Design the piece at the end of a welding torch's neck that carries contact tip and gas nozzle. It passes 350 A at half duty and lets out the shield gas.

Datum is the neck tube's faced end, with distances counted outward. The tube has a 7.1 mm bore and an 11 mm nose 5 long; behind the nose is a 1/2-20 UNF male thread. An insulating socket, 16.1 mm inside, surrounds the joint from −15 to +2. The nozzle's insulator screws on with M14x1 between 6 and 19, and the nozzle is 17 mm inside. The M6 contact tip seats at 42, with a tail 8 mm long. A 3.6 mm wire liner runs up to that tail, and the gas flows round it.

Tip and nozzle are tightened with 2.5 N m, and changing them must not loosen the holder. 150 a year.

Brass conducts, threads cleanly and is quick to turn, so C360 bar suits this piece.

The holder screws on until its floor bears on the tube's nose. That ring, between 7.1 and 11 mm, is 55 mm² and carries the 247 A heating current at 4.5 A/mm². Tightened with 10 N m, four times what tip and nozzle take, it is pressed on with roughly 4 kN. This also seals the gas.

The outside steps down from 16 mm in the socket to 14 mm for the nozzle thread and 12.4 mm beyond. Two flats, 10 mm apart and 12 long at the front, take the spanner once the nozzle is off.

A 5 mm bore leaves 9.5 mm² round the liner. One 2.5 mm cross-drilling makes two outlets of 9.8 mm² together, so they don't throttle the gas. They open just beyond the nozzle thread.

The model, in CadQuery:

```python
"""Tip holder. z points outward, and the neck tube's faced end lies at z = 2, so heights here are 2 more than distances from that end."""

import cadquery as cq

NECK_D = 12.7
HOLDER_D = 16
HOLDER_BACK = -12
HOLDER_SEAT = 2
HOLDER_BORE = 11.4
HOLDER_FLATS = 10
NECK_NOSE_L = 5
EDGE = 0.3
TIP_HOLDER_PROFILE = [
    (HOLDER_BORE / 2, HOLDER_BACK),
    (HOLDER_D / 2 - EDGE, HOLDER_BACK), (HOLDER_D / 2, HOLDER_BACK + EDGE),
    (HOLDER_D / 2, 4 - EDGE), (HOLDER_D / 2 - EDGE, 4),
    (7, 4), (7, 22), (6.2, 23),
    (6.2, 44 - EDGE), (6.2 - EDGE, 44),
    (2.5, 44),
    (2.5, HOLDER_SEAT + EDGE), (2.5 + EDGE, HOLDER_SEAT),
    (HOLDER_BORE / 2, HOLDER_SEAT),
]
HOLDER_THREAD_L, FLAT_CUTTER = HOLDER_SEAT - NECK_NOSE_L - HOLDER_BACK, 6.35

holder = cq.Workplane("XZ").polyline(TIP_HOLDER_PROFILE).close().revolve(360, (0, 0), (0, 1))

# spanner flats
flats = (
    cq.Workplane("XY", origin=(0, 0, 44))
    .pushPoints([(0, side * (HOLDER_FLATS + FLAT_CUTTER) / 2) for side in (-1, 1)])
    .slot2D(14 + FLAT_CUTTER, FLAT_CUTTER)
    .extrude(-12)
)

# gas holes
gas_holes = cq.Workplane("YZ", origin=(0, 0, 28)).circle(2.5 / 2).extrude(7, both=True)

# contact tip thread, M6; the bore is its tapping drill
contact_tip = cq.Workplane("XY", origin=(0, 0, 44)).circle(6 / 2).extrude(-10)

# neck thread
neck = cq.Workplane("XY", origin=(0, 0, HOLDER_BACK)).circle(NECK_D / 2).extrude(HOLDER_THREAD_L + 1)

result = holder.cut(flats).cut(gas_holes).cut(contact_tip).cut(neck)
```
